A rover's sensor mast, a 45 mm square tube with 2 mm walls, stands between two cross tubes of the deck; this part, one on each side of the mast, ties it to both. With the mast's axis and the deck's top as datum and y to the rear, the front tube's rear face lies at y = -199.5 mm and the rear tube's front face at y = 22.5. Both tubes have M3 threads 34.5 mm either side of the axis, 13 and 25 mm below the top, and the mast's sides have 3.4 mm holes at y = ±12, 19 mm below it. The mast and its sensors weigh about 1.7 kg, centred 290 mm above those holes, and take jolts of 1 g fore and aft; two bearers are needed a year.

A jolt puts 1.7 x 9.81 x 0.29 = 4.8 N·m into the mast's foot. Fixed to one thin tube, the mast would twist it. Two bearers that span both tubes turn the moment into a push up and a pull down, 2.4 / 0.222 = 11 N at each end of each bearer.

Each is a strip of 2 mm 5052, laser-cut and folded into a shallow U: a web 222 mm long and 25 high, with a 19 mm tab at either end that lies flat on a tube. Each tab has two holes 12 mm apart, which stop it from pivoting. Eight triangular windows lighten the web; at the first of them the stress is about 12 MPa, far below the sheet's 193 MPa yield. All holes lie symmetrically about mid-height, so one part, turned over, serves both sides of the mast.

CAD program (FreeCAD, mm):

```python
"""Mast bearer. Runs from the mast's side, x = 0, to both cross members, which would twist under the mast alone.
y = 0 is the mast's axis; z = 0 is the bearer's mid-height, 19 below the deck's top. Turned over, it fits the mast's other side"""

import math
import FreeCAD as App
import Part
from FreeCAD import Vector

RAIL_T = 2
CROSS_Y = (-350, -108, 190, 350)  # front faces of the cross members
CROSS_W = 20
CLEAR = {2: 2.4, 2.5: 2.9, 3: 3.4, 4: 4.5}
MAST = 45
MAST_Y = CROSS_Y[1] - MAST / 2
FOOT_HOLES = (-13, -25)
FOOT_REACH = 12
X, Y = Vector(1, 0, 0), Vector(0, 1, 0)


def block(x, y, length, width, r):
    """A box from corner (x, y), 25 high about z = 0, with its two upright edges at x rounded."""
    box = Part.makeBox(length, width, 25, Vector(x, y, -12.5))
    edges = [e for e in box.Edges if abs(e.CenterOfMass.x - x) < 1e-6 and abs(e.CenterOfMass.z) < 1e-6]
    return box.makeFillet(r, edges)


def folded(t, length, a, b):
    """A sheet along x = 0 from y = a to b, with both ends bent square towards +x with an inside radius of t."""
    return block(0, a, length, b - a, 2 * t).cut(block(t, a + t, length, b - a - 2 * t, t))


def truss(centres, base, middle, height, r=1.2):
    """Triangular windows at (place, way it points), height tall over their rounded tips."""
    tip = r * (math.hypot(base / 2, height) / (base / 2) - 1)
    windows = []
    for c, way in centres:
        foot, top = middle - way * height / 2, middle + way * (height / 2 + tip)
        corners = [Vector(0, c - base / 2, foot), Vector(0, c + base / 2, foot), Vector(0, c, top)]
        window = Part.Face(Part.makePolygon(corners + corners[:1])).extrude(X * RAIL_T)
        edges = [e for e in window.Edges if abs(e.CenterOfMass.x - RAIL_T / 2) < 1e-6]
        windows.append(window.makeFillet(r, edges))
    return windows


def holes(d, points, way, depth):
    return [Part.makeCylinder(d / 2, depth, p, way) for p in points]


MAST_FOOT_HOLES = [(y, sum(FOOT_HOLES) / 2) for y in (-12, 12)]

middle, front, tab = sum(FOOT_HOLES) / 2, CROSS_Y[0] + CROSS_W - MAST_Y, FOOT_REACH + 7
bearer = folded(RAIL_T, tab, front, MAST / 2)
bearer = bearer.cut(truss([(-34 - 20 * k, (-1) ** k) for k in range(8)], 28, 0, 16))
bearer = bearer.cut(holes(CLEAR[3], [Vector(0, y, z - middle) for y, z in MAST_FOOT_HOLES], X, RAIL_T))
bearer = bearer.cut(holes(CLEAR[3], [Vector(FOOT_REACH, front, z - middle) for z in FOOT_HOLES], Y, MAST / 2 - front))

result = bearer
Part.show(result)
```
